The plate closes a servo motor's body, holds the rear bearing and carries the control board. Depths run rearward from the body's end; x, y from the shaft axis; mm.

- Body: bore 50.06; M3 threads at (−12.2, ±26), (26, ±12.2).
- Stator in the body: bore 27.5, rear end at depth −5.5, winding wires across it to −4.5; three terminals at radius 22.9 reach −3.1.
- Bearing 8 × 22 × 7, depth −7.2 to −0.2, sliding; behind it a wave spring, 1.6 high, 48 N, at most 64 N. Radial load 28 N.
- Shaft tail 7.9; encoder, 26 diameter, from depth 3.6.
- Board at 10.9: M2.5 screws at (−30, ±16.2), (17, ±15), (−47.2, 0); 2.5 dowels at (−2.4, −21), (−24.4, 17.5).
- Board connectors, x −38.9, plugged from the front: 9.6 × 9.6 at y −10.4; 9.6 × 18 at y 6.2.
- Gasket face at 4.8, stepping to 7.2 between x −17.3 and −26.6; cover 2.4 behind, with M3 screws at (12.2, ±26) into the body and (−40, ±21) into this plate.
- A 5.9 × 15.9 lead plug passes at (17.5, 0).
- 20,000 yearly.

Posts, windows and a stepped joint on one plate call for a die casting, in A380. Only the locating faces, holes and board posts are machined.

Toward the motor, a 50.03 mm spigot centres the plate. The bearing boss reaches 7.6 mm forward into the body, so the bearing adds almost no length. Its seat is 22.02 mm, loose enough to slide, and ends 1.6 mm behind the bearing for the spring. The seat's floor has a 10 mm hole for the shaft, and the web around the boss is 2.1 mm thick.

Toward the board stand five screw posts. The fifth is beyond the connectors and props the board when plugs are pushed in or pulled. The dowel holes are reamed to 2.48 mm for a press fit.

Each connector has a window with room for its plug's latch; a third, 6.6 × 16.6 mm, passes the lead plug. Four 5 mm collars, 2.4 mm high, take the cover screws' force and limit the gasket's squeeze.

The part in CadQuery (millimetres):

```python
"""Rear plate. z runs forward along the shaft, and the body's end is at z = -47.2: a depth d of the brief lies at z = -47.2 - d."""

import math
import cadquery as cq

BODY_REAR = -47.2
PLATE_RIM, GASKET_GAP = -52, 2.4
COVER_RIM = PLATE_RIM - GASKET_GAP
SHELF_STEP, RAMP_X = 2.4, (-26.6, -17.3)  # the gasket's joint steps back over a ramp
AXIS_HEIGHT = 29.6
STOCK = 0.3
ROOT_R = 0.6
LEAD_IN = 0.4
M3, M25 = (3, 0.5, 3.4), (2.5, 0.45, 2.8)
DRILL_POINT = 140
PORT_A, PORT_B = 12.2, 26  # the eight screw lobes of the body lie at (+-A, +-B) and (+-B, +-A)
PLATE_SCREWS = [(-PORT_A, -PORT_B), (PORT_B, -PORT_A), (PORT_B, PORT_A), (-PORT_A, PORT_B)]
COVER_SCREWS = [(PORT_A, -PORT_B), (PORT_A, PORT_B)]
SHELF_X, SHELF_Y = -40, 21
SHELF_SCREWS = [(SHELF_X, -SHELF_Y), (SHELF_X, SHELF_Y)]
PLATE_SEAT = -49.4
NOTCH_W = 6.6
SMALL_THREAD = 5
SPIGOT_H, SPIGOT_PLAY, SPIGOT_WALL = 2, 0.03, 2
RIB_T = 1.8
REAR_BEARING = (8, 22, 7, 12.5)
SEAT_PLAY = 0.01
REAR_BEARING_Z = -47
SPRING_GAP = 1.6
REAR_BORE = 50.06
LOBED_OCTANT = [(9.3, -29.1, 2), (10.8, -AXIS_HEIGHT, 3), (15.2, -AXIS_HEIGHT, 2.9), (15.7, -26.3, 0.9), (20.8, -20.8, 6)]
SHELF_HALF = [(-53.2, 0, 60), (-50.2, -25, 10), (-30.6, -25, 2), (-28.4, -25.9, 2.5), (-26.3, -25.2, 1.5), (-15.9, -25.3, 1.2),
              (-15, -AXIS_HEIGHT, 2.9), (-10.8, -AXIS_HEIGHT, 3), (-9.3, -29.1, 2)]
FRAME_HALF = [(-51.2, 0, 60), (-50, -14, 8), (-48.3, -19.3, 2.5), (-23.2, -19.3, 4), (-19.6, -24.9, 0.8), (-17, -24.9, 0.8)]
LAND_HALF = [(-7.3, -21, 4.6), (-7.1, -27, 1.4), (6.6, -27, 1.6), (7.5, -20.7, 4), (18.1, -20.7, 3), (21, -17.8, 3), (21, -7.3, 4.6), (27, -7.1, 1.4)]
TRAY_HALF = [(-31, -17.4, 1.5), (-22, -17.4, 4), (-19.5, -21, 3), *LAND_HALF]
WELL_X, WELL_Y = -33, 16.3  # a wall parts the headers' well from the tray
WELL_HALF = [(-48.1, 0, 60), (-46.7, -WELL_Y, 1.5), (WELL_X, -WELL_Y, 1.2)]
PLATE_PARTING, PARTING_STEP, SHELF_TOP, SHELF_FROM, FRAME_TOP, PLATE_DRAFT = -48.7, 0.15, -51.4, -18.6, -47.5, 2  # the die leaves a seam round the rim
SHELF_BOSS_D, LATCH_ROOM = 7, (4.8, 6)  # room for a plug's latch to ride over its ramp
WEB_FRONT, WEB_REAR, REAR_BOSS_D, REAR_BOSS_FRONT, REAR_FLOOR, REAR_HOLE_D = -47.4, -49.5, 26.6, -39.6, -50.2, 10
CONTROL_POSTS, POST_D = [(-30, -16.2), (17, -15), (17, 15), (-30, 16.2)], 5.6
SHELF_POST, SHELF_POST_D = (-47.2, 0), 5  # holds the board beyond the headers against the plugs' push and pull
CONTROL_SCREWS = [*CONTROL_POSTS, SHELF_POST]
GROMMET_AT, LEAD_WINDOW = (17.5, 0), (6.6, 16.6)  # the window passes the finished motor plug
LIMITER_D = 5  # four collars of the rear plate pass through the gasket and take the cover screws' force
EDGE_R = 0.5
PIN_X0 = -28.8
PIN_PITCH_X = 4.4
PIN_PITCH_Y = 7
CONTROL_FRONT = -58.1
GUIDE_PIN = (2.5, 22)
GUIDE_DEPTH = 6
GUIDE_GRIP = 0.02
GUIDE_LEAD = 0.3
GUIDES = [(PIN_X0 + column * PIN_PITCH_X, row * PIN_PITCH_Y) for column, row in ((6, -3), (1, 2.5))]  # the dowels, in line with two cooling pins on the cover's back
GUIDE_DRILL = (2.3, GUIDE_DEPTH + 0.8)
HEADER_X = -38.9
HEADER_W = 9.6
HEADER_PITCH = 4.2
POWER_HEADER, SIGNAL_HEADER = (-10.4, 2), (6.2, 4)  # y, columns


def mirrored(half):
    """The whole outline from its half below the x axis."""
    return [*half, *((x, -y, r) for x, y, r in reversed(half) if y)]


def quadrant(octant):
    """An eighth of an outline and its mirror image about the diagonal."""
    return [*octant, *((-y, -x, r) for x, y, r in reversed(octant) if x != -y)]


def eightfold(octant):
    """The whole outline from one eighth of it."""
    return [corner for k in range(4) for corner in turned(quadrant(octant), 90 * k)]


def turned(corners, angle, at=(0, 0)):
    c, s = math.cos(math.radians(angle)), math.sin(math.radians(angle))
    return [(at[0] + x * c - y * s, at[1] + x * s + y * c, r) for x, y, r in corners]


def oblong(x0, x1, y0, y1, r):
    return [(x0, y0, r), (x1, y0, r), (x1, y1, r), (x0, y1, r)]


def centred(at, size, r):
    return oblong(at[0] - size[0] / 2, at[0] + size[0] / 2, at[1] - size[1] / 2, at[1] + size[1] / 2, r)


def tie(start, end, width, round_ends=False):
    """The outline of a web between two places, or of a boss round both."""
    past = width / 2 if round_ends else 0
    bar = oblong(-past, math.dist(start, end) + past, -width / 2, width / 2, max(past - 0.1, 0))
    return turned(bar, math.degrees(math.atan2(end[1] - start[1], end[0] - start[0])), start)


def notch(at, flare):
    """A U round a screw's head that opens toward the nearest side of the housing and flares toward the nearest corner."""
    w, bearing = NOTCH_W / 2, math.degrees(math.atan2(at[1], at[0]))
    side = 90 * round(bearing / 90)
    right, left = (0, flare) if bearing > side else (flare, 0)
    return turned([(-w, -w, w - 0.05), (8, -w - right, 0), (8, w + left, 0), (-w, w, w - 0.05)], side, at)


def profile(corners, grow=0, z=0):
    """A polygon with rounded corners (x, y, radius), listed anticlockwise, grown by so much all round."""
    points, bends = [cq.Vector(x, y, z) for x, y, _ in corners], []
    for k, (_, _, r) in enumerate(corners):
        before, after = (points[k] - points[k - 1]).normalized(), (points[(k + 1) % len(points)] - points[k]).normalized()
        turn = math.atan2(before.cross(after).z, before.dot(after))
        corner = points[k] + (before + after).cross(cq.Vector(0, 0, 1)) * (grow / (1 + math.cos(turn)))
        reach = r and max(r + (grow if turn > 0 else -grow), 0.1) * math.tan(abs(turn) / 2)
        bends.append((corner - before * reach, before, corner + after * reach))
    edges = []
    for (start, way, end), (following, _, _) in zip(bends, bends[1:] + bends[:1]):
        if (end - start).Length > 1e-6:
            edges.append(cq.Edge.makeTangentArc(start, way, end))
        edges.append(cq.Edge.makeLine(end, following))
    return cq.Wire.assembleEdges(edges)


def drafted(corners, z0, z1, draft, grow=0, round_end=0):
    """A prism that has the outline at z0 and narrows by the draft toward z1, where its edge may be rounded."""
    shrink = abs(z1 - z0) * math.tan(math.radians(draft))
    loft = cq.Solid.makeLoft([profile(corners, grow, z0), profile(corners, grow - shrink, z1)], True)
    prism = cq.Workplane(obj=loft)
    return prism.faces(">Z" if z1 > z0 else "<Z").edges().fillet(round_end) if round_end else prism


def peg(at, d, z0, z1, draft, round_end=0):
    """A round boss or core pin of diameter d at z0 that narrows by the draft toward z1."""
    length = abs(z1 - z0)
    end_r = d / 2 - length * math.tan(math.radians(draft))
    cone = cq.Workplane(obj=cq.Solid.makeCone(d / 2, end_r, length, cq.Vector(*at, z0), cq.Vector(0, 0, math.copysign(1, z1 - z0))))
    return cone.faces(">Z" if z1 > z0 else "<Z").edges().fillet(round_end) if round_end else cone


def stud(at, d, z0, z1, draft, round_end=0):
    """A peg that blends into the face at z0, on a foot that is sunk in that face."""
    foot = peg(at, d + 2 * ROOT_R + 0.4, z0, z0 - math.copysign(0.1, z1 - z0), 3)
    post = peg(at, d, z0, z1, draft, round_end).union(foot)
    return post.edges("%CIRCLE").filter(lambda edge: abs(edge.radius() - d / 2) < 1e-4).fillet(ROOT_R)


def lathed(points, at=(0, 0)):
    """A solid of revolution from its half section (radius, z)."""
    return cq.Workplane("XZ", origin=(*at, 0)).polyline(points).close().revolve(360, (0, 0, 0), (0, 1, 0))


def drilled_depth(screw, thread):
    """How deep the tap drill's full diameter goes."""
    return thread + 2 * screw[1]


def drill_point(d):
    return d / 2 / math.tan(math.radians(DRILL_POINT / 2))


def tapped(at, screw, z, way, thread):
    """A blind tapped hole from the face at z, with the tap drill's run-on and point."""
    r, core, deep = screw[0] / 2, (screw[0] - screw[1]) / 2, drilled_depth(screw, thread)
    point = drill_point(2 * core)
    return lathed([(radius, z + way * depth) for radius, depth in [(0, 0), (r, 0), (r, thread), (core, thread), (core, deep), (0, deep + point)]], at)


def behind_joint(z):
    """All that lies behind the stepped joint whose main level is z."""
    line = [(-90, z - SHELF_STEP, 0), (-90, -130, 0), (70, -130, 0), (70, z, 0), (RAMP_X[1], z, 10), (RAMP_X[0], z - SHELF_STEP, 10)]
    section = profile(line).moved(cq.Location(cq.Plane.named("XZ", (0, 70, 0))))
    return cq.Workplane(obj=cq.Solid.extrudeLinear(section, [], cq.Vector(0, -140, 0)))


RIM = mirrored([*SHELF_HALF, *quadrant(LOBED_OCTANT)])


def header_length(columns):
    return HEADER_W + (columns - 2) * HEADER_PITCH


def plate_notches():
    return [drafted(notch(at, 2.4), PLATE_RIM - 4, PLATE_SEAT, 3, grow=0.1) for at in PLATE_SCREWS]


def over_shelf():
    """The room in front of the connector shelf."""
    return drafted(oblong(-70, SHELF_FROM, -40, 40, 0), PLATE_PARTING + 1, SHELF_TOP, 3)


def header_windows():
    """A window round each header, with room for the plug's latch."""
    windows = []
    for y, columns in (POWER_HEADER, SIGNAL_HEADER):
        size, side = (HEADER_W + 1.2, header_length(columns) + 1.2), HEADER_X - HEADER_W / 2
        windows.append(drafted(centred((HEADER_X, y), size, 0.9), WEB_REAR - 0.5, FRAME_TOP + 0.5, 3))
        latch = oblong(side - LATCH_ROOM[0], side + 2, y - LATCH_ROOM[1] / 2, y + LATCH_ROOM[1] / 2, 0.9)
        windows.append(drafted(latch, FRAME_TOP + 0.5, PLATE_RIM - SHELF_STEP - 1, -2))
    return windows


def lead_window():
    return drafted(centred(GROMMET_AT, LEAD_WINDOW, 1), WEB_FRONT + 0.3, WEB_REAR - 0.3, -3)


def cast_rear_plate():
    """The rear plate as it leaves the die."""
    face, seat_floor = BODY_REAR + STOCK, REAR_BEARING_Z - SPRING_GAP
    plate = (
        drafted(RIM, PLATE_PARTING, PLATE_RIM - SHELF_STEP - 1, PLATE_DRAFT)
        .cut(behind_joint(PLATE_RIM))
        .cut(over_shelf())
        .union(drafted(mirrored(FRAME_HALF), SHELF_TOP, FRAME_TOP, 3, round_end=0.4))
    )
    for at in SHELF_SCREWS:
        plate = plate.union(peg(at, SHELF_BOSS_D, SHELF_TOP, BODY_REAR, 3, round_end=EDGE_R))
    plate = plate.union(drafted(eightfold(LOBED_OCTANT), PLATE_PARTING, face, 4, grow=-PARTING_STEP))
    for room in plate_notches():
        plate = plate.cut(room)
    for screws, rim in ((COVER_SCREWS, PLATE_RIM), (SHELF_SCREWS, PLATE_RIM - SHELF_STEP)):
        for at in screws:
            plate = plate.union(peg(at, LIMITER_D, rim, rim - GASKET_GAP, 2))

    # Toward the motor: spigot, bearing boss and ribs
    plate = (
        plate.union(peg((0, 0), REAR_BORE + 3 * STOCK, face, BODY_REAR + SPIGOT_H, 3))
        .cut(peg((0, 0), REAR_BORE - 2 * SPIGOT_WALL, BODY_REAR + SPIGOT_H + 1, WEB_FRONT, 3, round_end=0.8))
        .union(stud((0, 0), REAR_BOSS_D, WEB_FRONT, REAR_BOSS_FRONT, 1.5))
    )
    for angle in (-150, -75, 75, 150):
        plate = plate.union(drafted(turned(oblong(12, 24, -RIB_T / 2, RIB_T / 2, 0), angle), WEB_FRONT - 0.5, BODY_REAR + SPIGOT_H - 0.5, 3))
    plate = plate.cut(peg((0, 0), REAR_BEARING[1] - 2 * STOCK, REAR_BOSS_FRONT + 1, seat_floor + STOCK, 2))

    # Toward the boards: tray, the seat's floor, posts, and the headers' well
    plate = (
        plate.cut(drafted(mirrored(TRAY_HALF), PLATE_RIM - SHELF_STEP - 1, WEB_REAR, 3, grow=0.15, round_end=0.8))
        .union(peg((0, 0), REAR_BOSS_D - 1, WEB_REAR, REAR_FLOOR, 30))
    )
    for at in CONTROL_POSTS[:-1] + GUIDES[:-1]:
        plate = plate.union(peg(at, POST_D + 0.5, WEB_REAR, CONTROL_FRONT - STOCK, 2))
    plate = (
        plate.union(drafted(tie(CONTROL_POSTS[-1], GUIDES[-1], POST_D + 0.5, round_ends=True), WEB_REAR, CONTROL_FRONT - STOCK, 2))
        .cut(drafted(mirrored(WELL_HALF), PLATE_RIM - SHELF_STEP - 1, WEB_REAR, 3, grow=0.05))
        .union(peg(SHELF_POST, SHELF_POST_D + 0.6, WEB_REAR, CONTROL_FRONT - STOCK, 2))
    )
    for window in [*header_windows(), lead_window()]:
        plate = plate.cut(window)
    return plate.cut(peg((0, 0), REAR_HOLE_D, REAR_FLOOR - 0.5, seat_floor + 1, 3))


seat, spigot = (REAR_BEARING[1] + 2 * SEAT_PLAY) / 2, (REAR_BORE - SPIGOT_PLAY) / 2
top, seat_floor = BODY_REAR + SPIGOT_H, REAR_BEARING_Z - SPRING_GAP

cover_holes = (
    cq.Workplane(origin=(0, 0, BODY_REAR))
    .pushPoints(PLATE_SCREWS + COVER_SCREWS)
    .circle(M3[2] / 2)
    .extrude(COVER_RIM - BODY_REAR)
)
shelf_holes = (
    cq.Workplane(origin=(0, 0, BODY_REAR))
    .pushPoints(SHELF_SCREWS)
    .circle(M3[0] / 2)
    .extrude(COVER_RIM - SHELF_STEP - BODY_REAR)
)
post_stock = cq.Workplane(origin=(0, 0, CONTROL_FRONT)).rect(200, 200).extrude(-5)

plate = (
    cast_rear_plate()
    .cut(lathed([(spigot, BODY_REAR), (35, BODY_REAR), (35, top), (spigot - LEAD_IN, top), (spigot, top - LEAD_IN)]))
    .cut(lathed([(0, seat_floor), (seat, seat_floor), (seat, REAR_BOSS_FRONT - LEAD_IN), (seat + LEAD_IN, REAR_BOSS_FRONT), (0, REAR_BOSS_FRONT)]))
    .cut(cover_holes)
    .cut(shelf_holes)
    .cut(post_stock)
)
for at in CONTROL_SCREWS:
    plate = plate.cut(tapped(at, M25, CONTROL_FRONT, 1, SMALL_THREAD))

r, core = (GUIDE_PIN[0] - GUIDE_GRIP) / 2, GUIDE_DRILL[0] / 2
reamed = [(0, 0), (r + GUIDE_LEAD, 0), (r, GUIDE_LEAD), (r, GUIDE_DEPTH), (core, GUIDE_DEPTH), (core, GUIDE_DRILL[1]), (0, GUIDE_DRILL[1] + drill_point(2 * core))]
for at in GUIDES:
    plate = plate.cut(lathed([(radius, CONTROL_FRONT + depth) for radius, depth in reamed], at))

result = plate
```
